Small DC arcs in a circuit breaker need a magnetic field across the contact gap to drive them off, and two of these parts, one on each side, spread the field of a single magnet over that area. From the rail's middle (x up) and face (y forward), the magnet's 5 mm round end rests on each part at (-16.2, 9.6), the contacts part between x -12 and -7 at y 26, and the arc then moves toward plates that begin at x -1. Two 2 mm pegs at (-18.2, 16) and (-10.5, 5.8) locate it, it may use x -21 to -2.3 and y 3 to 29.5 behind a ceramic shield, but past y 22.2 only as far as x -5.4, where the shield steps back for a rivet's post, and a million are needed a year.

The part has to conduct flux and stay flat, so it is blanked from mild steel DC01 and zinc plated. Both sides use the same sheet, since it has no bends and no handed features.

It is 1.5 mm thick. Flux leaves the magnet's end through a ring of π x 5 x 1.5 = 23.6 mm², more than the magnet's own 19.6 mm², so the sheet doesn't choke it.

The outline reaches from the magnet forward past the contacts to y 28.5, and toward the plates to x -2.6, so the field covers the arc's first stretch. Corners are rounded by 1 to 1.5 mm, for the die.

Two 2.2 mm holes drop over the pegs. At least 1.5 mm of metal stays between hole and edge, one thickness, so the punch doesn't bulge the edge.

The model, in build123d:

```python
"""Pole sheet."""

from build123d import *

RUN = 0.2
POLE_T = 1.5
PEG_D, PEGS = 2, [(-18.2, 16), (-10.5, 5.8)]  # the case's pegs carry both ceramic shields and both pole sheets
POLE = [(-15.8, 3.2, 1.5), (-8, 3.2, 1.5), (-2.6, 8, 1), (-2.6, 19, 1), (-6.5, 22, 1), (-6.5, 28.5, 1), (-15.5, 28.5, 1.5), (-20.8, 19.5, 1.5), (-20.8, 8.2, 1.5)]


def outline(points):
    """A face from corners, rounded where they have a radius."""
    with BuildSketch() as sketch:
        Polygon(*[tuple(p)[:2] for p in points], align=None)
        for x, y, radius in (p for p in points if isinstance(p, tuple) and len(p) == 3):
            fillet(sketch.vertices().sort_by_distance((x, y))[0], radius)
    return sketch.face()


with BuildPart() as part:
    with BuildSketch():
        add(outline(POLE))
        with Locations(*PEGS):
            Circle((PEG_D + RUN) / 2, mode=Mode.SUBTRACT)
    extrude(amount=POLE_T)

result = part.part
```
